- Carries the magnetic flux of a release coil from its fixed core back to its moving plunger, and holds the coil on a wall. A circuit breaker has one such coil for closing and one for tripping.
- Datum: the coil's upright axis, at the housing floor.
- Plunger: 24 mm across, enters from below and moves freely.
- Core: a 25 mm seat, 5 mm long, under a head whose underside is 80 mm up.
- Bobbin: 74 mm across and 68.5 mm high, starting 6 mm up; it goes in from the front. Its upper and lower rims are bevelled, 3 mm wide and 1.1 mm high.
- Wall: 44 mm behind the axis and 6 mm thick. Two M6 x 12 screws come through it from behind, 57 mm above the floor and 18 mm to either side.
- Room: 39 mm to either side of the axis.
- Load: the core and plunger attract each other with up to 370 N, in pulses of about 50 ms.
- 300 a year.

The flux needs a closed path of iron outside the winding, and the bobbin has to slide in from the front. A C open to the front gives both. It is bent from flat bar, 60 x 5 mm, in low-carbon steel, which magnetises easily, and is zinc plated.

Outside, the C is 79 mm high, which leaves 69 mm for the 68.5 mm bobbin. Its back stands 39 mm from the axis inside and clears the bobbin by 2 mm. The bends, with an inside radius of 5 mm, rise 1 mm where the bobbin's edge comes, and its 1.1 mm bevels just clear them. The lower leg has a 24.5 mm hole, so the plunger slides with only a small gap for the flux to cross. The upper hole is reamed to 25 mm, and the core is pressed in.

The 370 N pulls the upper leg down, 39 mm from the back: 14.4 N·m on a 60 x 5 mm section, or 58 N/mm².

The back is tapped M6 for the screws. They stick out 1 mm inside, where the round bobbin curves away from them.

The model, in CadQuery:

```python
"""Coil frame. The return path of a release coil's flux.
The origin is on the coil's axis, under the lower leg, which stands 1 mm above the housing floor."""

import cadquery as cq

PLAY = 0.5  # the lower hole, over the plunger's diameter
WALL_Y = (190, 196)  # the housing's back
COIL_Y, COIL_Z, COIL_W, COIL_T, COIL_NOSE, COIL_SCREW_X, COIL_SCREW_Z = 146, (106, 185), 60, 5, 20, 18, 162
ARMATURE_D = 24
CORE_SEAT = 25

high, back, front = COIL_Z[1] - COIL_Z[0], WALL_Y[0] - COIL_Y, -COIL_NOSE

# Bent sheet: the inside radius is one thickness.
inside = (
    cq.Workplane("XY", origin=(0, front, COIL_T))
    .box(COIL_W, back - COIL_T - front, high - 2 * COIL_T, centered=(True, False, False))
    .edges("|X and >Y")
    .fillet(COIL_T)
)
piece = (
    cq.Workplane("XY", origin=(0, front, 0))
    .box(COIL_W, back - front, high, centered=(True, False, False))
    .edges("|X and >Y")
    .fillet(2 * COIL_T)
    .cut(inside)
)

armature_hole = cq.Workplane("XY").circle((ARMATURE_D + PLAY) / 2).extrude(COIL_T)
core_hole = cq.Workplane("XY", origin=(0, 0, high - COIL_T)).circle(CORE_SEAT / 2).extrude(COIL_T)
screw_holes = (
    cq.Workplane("XZ", origin=(0, back, 0))
    .pushPoints([(x, COIL_SCREW_Z - COIL_Z[0]) for x in (-COIL_SCREW_X, COIL_SCREW_X)])
    .circle(6 / 2)
    .extrude(COIL_T)
)

result = piece.cut(armature_hole).cut(core_hole).cut(screw_holes)
```
